Close the fixed end of a vacuum interrupter bottle by joining its copper terminal stem to an alumina tube, without leaks. Measured from the stem's shoulder, a 42 mm pad with flats 36 mm across, the part lets the 28 mm stem through and at 7 mm meets a soft copper ring, 1 mm thick, on the end of the tube (70 mm bore, 80 mm outside); inside it, a stiffening washer 68 mm across and 2.5 mm thick lies flat around the stem, and a shield's 73.7 mm flange lies against the ring and centres the part. We need 20,000 a year at low cost, able to stand vacuum furnace runs at 900 and 820 °C, then damp air at 0.101 MPa outside with vacuum inside, and the weight of a 2.5 kg bottle in any position; the contact force stays in the stem.

This is a piece of vacuum wall with little load, so thin sheet will do. I draw it as a cup from 1 mm 304L stainless, which stands the furnace and damp air and can be brazed.

- **Rim:** 76 mm outside and 74 inside, so the shield's flange centres it with 0.15 mm a side. Its edge lands over the middle of the ceramic wall.
- **Shrinkage:** on cooling from 820 °C the steel shrinks about 0.6 mm more than alumina (76 × 10 × 10⁻⁶ × 800). The soft copper ring yields, so I don't need a dearer low-expansion alloy.
- **Floor:** air presses on about 3,240 mm² outside the pad, or 330 N at 0.101 MPa. The washer stiffens the floor, so the sheet can stay thin.
- **Corner:** 1.5 mm inside, restruck after drawing. It leaves 71 mm of flat floor for the 68 mm washer.
- **Hole:** pierced at 28.3 mm, which leaves 0.15 mm a side around the stem for braze.

The model, in FreeCAD:

```python
"""Fixed cap."""

import FreeCAD as App
import Part
from FreeCAD import Vector

SHEET_PLAY = 0.3  # on the diameter, where a pierced or drawn piece fits
CAP_D, CAP_H, CAP_T, CAP_R = 76, 7, 1, 2.5
STEM_D = 28
FIXED_HOLE = STEM_D + SHEET_PLAY


def rim(part):
    """The outer edge of the lowest face."""
    z = part.BoundBox.ZMin
    return [e for e in part.Edges if abs(e.CenterOfMass.z - z) < 0.01]


d = CAP_D
h = CAP_H
t = CAP_T
r = CAP_R
hole = FIXED_HOLE

outside = Part.makeCylinder(d / 2, h)
outside = outside.makeFillet(r, rim(outside))

# the inside runs out through the open top
inside = Part.makeCylinder(d / 2 - t, h, Vector(0, 0, t))
inside = inside.makeFillet(r - t, rim(inside))

cap = outside.cut(inside)
cap = cap.cut(Part.makeCylinder(hole / 2, h + 2, Vector(0, 0, -1)))

result = cap
Part.show(result)
```
